Drives a small survey vehicle at 1 m/s through sea water, inside a duct. Datum: the hub's front face, z aft.
- Shaft 8 mm, with a 3 x 18 cross pin centred at z = 1.5. The shaft's full diameter ends at z = 23; beyond it an M6 stud takes a 12 mm washer and locknut.
- Duct from z = -6 to 24, bore 85 behind a flared mouth. Fixed vanes ahead reach back to z = 3 outside 14 mm radius.
- Right-handed; must also run backward.
- At 2,500 rpm: 40 N at rest and about 30 N at 1 m/s. The motor gives 0.55 N m, 0.9 at peak.
- 10 a year, with changes likely after the first sea runs.

Twisted blades in tens, with changes to come, suit powder-printed PA12: no tool, and a new pitch is a new file.

Three blades of 82 mm diameter leave 1.5 mm to the duct. Pitch is an even 80 mm, so the blade angle falls from about 49 degrees at the hub to 17 at the tip. I estimate 0.3 N m at 2,500 rpm, which leaves the motor a reserve; thrust is to be tested. Chords widen outward to 33 mm, since the duct lets the tips carry load. Sections thin from 4 mm near the hub to about 2 mm at the tip.

The pin drops into a slot 3.3 wide and 3 deep in the hub's front face. At 0.9 N m each flank carries about 69 N. If the round pin bore evenly on the flat flank, along a line some 5 mm long, the pressure in PA12 of 1,700 MPa stiffness would peak near 80 MPa, about where the plastic begins to yield under a line; at 0.3 N m it would be about 45 MPa. But the slot's 0.15 mm of play a side lets the hub turn about 1 degree on the pin, so a new flank is touched only near the pin's ends, and yields there even at 0.3 N m. The flanks will bed in a little, first at the pin's ends, so they must be looked at for wear after the first sea runs. The slot's floor also passes the thrust to the pin. The hub is 24 long, 1 mm more than the shaft's shoulder, so the nut clamps plastic and not steel.

The part in build123d (millimetres):

```python
"""Propeller. Three right-handed blades of even pitch. Estimated, not yet tested: at 2,500 rpm it takes 0.3 N m, and gives 40 N at rest and 32 N at 1 m/s."""

import math
from build123d import *

SHAFT_D = 8
PROP_HUB_D = 22
PROP_HUB = 24
PROP_D = 82
PROP_PITCH = 80
BLADES = 3
PIN_D = 3
PIN_LENGTH = 18
BASE = (Align.CENTER, Align.CENTER, Align.MIN)
HANG = (Align.CENTER, Align.CENTER, Align.MAX)


def outward(z, angle, radius, offset=0):
    """A place on the mantle whose z axis points outward."""
    return Pos(0, 0, z) * Rot(0, 0, -angle) * Pos(offset, radius, 0) * Rot(-90, 0, 0)


def drill(places, d, depth):
    with Locations(*places):
        Cylinder(d / 2, depth, align=HANG, mode=Mode.SUBTRACT)


with BuildPart() as blade:
    for radius, chord, thick in ((8, 20, 4), (17, 25, 3.4), (26, 30, 2.8), (35, 33, 2.3), (44, 32, 2)):
        pitch_angle = math.degrees(math.atan(PROP_PITCH / (2 * math.pi * radius)))
        with BuildSketch(Plane(outward(PROP_HUB / 2 + 1, 0, radius) * Rot(0, 0, pitch_angle))):
            with BuildLine():
                back = ThreePointArc((chord / 2, 0), (0, thick - 1), (-chord / 2, 0))
                Polyline(back @ 1, (-chord / 2, -1), (chord / 2, -1), back @ 0)
            make_face()
    loft()
    Cylinder(PROP_D / 2, 4 * PROP_HUB, mode=Mode.INTERSECT)
with BuildPart() as propeller:
    Cylinder(PROP_HUB_D / 2, PROP_HUB, align=BASE)
    with PolarLocations(0, BLADES):
        add(blade.part)
    drill([Pos(0, 0, PROP_HUB)], SHAFT_D + 0.2, PROP_HUB)
    Box(PIN_D + 0.3, PIN_LENGTH + 1, PIN_D, align=BASE, mode=Mode.SUBTRACT)

result = propeller.part
```
